An oil pipe runs along the outside of a hydraulic cylinder and must feed a hole in its side. This part turns the oil through the right angle.

From the barrel's axis:

- barrel 85 mm in outside diameter, with an 8 mm radial oil hole;
- steel pipe, 12 mm outside and 9 mm bore, parallel to the barrel with its centre 58 mm from the axis, directly over the hole; it arrives from one end;
- a lever swings past in a flat plane 60.5 mm from the axis; the direction of the oil hole points at that plane at 45 degrees.

The oil reaches 350 bar, and neither joint may leak. The part sits in mud and rain inside the machine's frame. Quantity: 150 a year.

Two drillings that meet are enough. One of 8 mm comes up from the barrel, and one of 9 mm comes in from the end face, with a socket 12.2 mm across and 5 mm deep for the pipe. A length of 24 mm square S355 bar holds both and welds to barrel and pipe. One end is milled to the barrel's curve.

The top is 68 mm from the barrel's axis, so there is 10 mm from the pipe's centre to the outside. Treated as a tube of that radius, the wall at the socket sees about 76 MPa at 350 bar.

The lever passes a corner of the block. Left square, the corner would come within 3.9 mm of it; a 5 mm chamfer on both outer edges opens that to 7.5 mm.

If oil creeps under the foot it lifts the block with 24 x 24 x 35 = 20 kN, so the seam goes all the way round, 96 mm.

The model, in FreeCAD:

```python
"""Port block. Turns a pipe's oil down into the barrel; z = 0 is the port."""

import math
import FreeCAD as App
import Part
from FreeCAD import Vector

BARREL_D = 85
PIPE_R = 58                             # the pipe's distance from the barrel's axis, as it runs along it
PIPE_BORE = 9
SOCKET_D = 12.2
SOCKET_L = 5
OIL_D = 8
BLOCK_W, BLOCK_FOOT, BLOCK_TOP, BLOCK_EDGE = 24, 40, 68, 5


def drilling(at, way, d, depth, point=True):
    """The room that a drill leaves, full size to depth; 140 degrees at its point."""
    room = Part.makeCylinder(d / 2, depth, at, way)
    if point:
        tip = d / 2 / math.tan(math.radians(70))
        room = room.fuse(Part.makeCone(d / 2, 0, tip, at + way * depth, way))
    return room


piece = Part.makeBox(BLOCK_W, BLOCK_TOP - BLOCK_FOOT, BLOCK_W, Vector(-BLOCK_W / 2, BLOCK_FOOT, -BLOCK_W / 2))
edges = [e for e in piece.Edges
         if abs(e.CenterOfMass.x) > BLOCK_W / 2 - 0.01 and e.CenterOfMass.y > BLOCK_TOP - 0.01]
piece = piece.makeChamfer(BLOCK_EDGE, edges)  # a lever passes here
piece = piece.cut(Part.makeCylinder(BARREL_D / 2, BLOCK_W + 2, Vector(0, 0, -BLOCK_W / 2 - 1)))
piece = piece.cut(drilling(Vector(0, 0, 0), Vector(0, 1, 0), OIL_D, PIPE_R))
piece = piece.cut(drilling(Vector(0, PIPE_R, -BLOCK_W / 2), Vector(0, 0, 1), PIPE_BORE, BLOCK_W / 2 + OIL_D / 2 + 1))
piece = piece.cut(drilling(Vector(0, PIPE_R, -BLOCK_W / 2), Vector(0, 0, 1), SOCKET_D, SOCKET_L, False))

result = piece.removeSplitter()
Part.show(result)
```
